Small aluminium plates in a robot's gripper must swing freely on M3 screws that are done up tight. Design the bush that makes this possible.

- Datum: the surface the bush stands on.
- The swinging plate is 2 mm thick, and up to 0.1 mm over. Its hole is 5 mm, reamed. Its lower face runs 3.4 mm above the datum.
- An M3 screw passes through and clamps the bush between the datum surface and a flat part of 7 mm across on top.
- The worst side load is about 130 N, when the servo stalls on an object gripped at the fingertips. Movement is slow, through 63°.
- No lubrication can be counted on, and the gripper works indoors.
- 2,400 a year.

The screw's clamping force has to pass the plate by, so the bush is a stepped sleeve slightly taller than the plate needs. Plate and neck turn on each other, while the sleeve stays clamped to its screw.

The shoulder is 3.25 mm high and 7 mm across, which gives the plate a 1 mm ring to rest on. The neck is 2.3 mm long. A 2 mm plate then has 0.15 mm of end play on each side, and one that is 0.1 mm over still turns.

The neck is 4.95 mm in the 5 mm hole. At 130 N the pressure is 130 / (4.95 × 2) = 13 MPa, low for slow, dry swinging. Stainless 303 turns easily from bar, does not rust, and is harder than the plate, so the wear falls on the plate.

The bore is 3.1 mm for the screw, and a 0.3 mm chamfer leads the plate on.

The model, in build123d:

```python
"""Post bush."""

from build123d import *

T = 2
EAR_T = 2.5
SPLINE_TOP = 15.4
HORN_H = 5.8
HORN_DEEP = 3.3
HORN_TOP = SPLINE_TOP + HORN_H - HORN_DEEP
EDGE = 0.3
SPACER = (6, 10)
CRANK_Z = HORN_TOP - EAR_T - SPACER[1]
FLOAT = 0.15  # end play of the plate, each side; the plate may be 0.1 over
BUSH_NECK = 4.95
BUSH_D = 7
BUSH_BORE = 3.1
BUSH_L = CRANK_Z + FLOAT
UPRIGHT = (Align.CENTER, Align.CENTER, Align.MIN)
POST_NECK = T + 2 * FLOAT
neck = POST_NECK

with BuildPart() as part:
    Cylinder(BUSH_D / 2, BUSH_L - neck, align=UPRIGHT)
    Cylinder(BUSH_NECK / 2, BUSH_L, align=UPRIGHT)
    chamfer(part.edges().filter_by(GeomType.CIRCLE).sort_by(Axis.Z)[-1], EDGE)
    Hole(BUSH_BORE / 2)

result = part.part
```
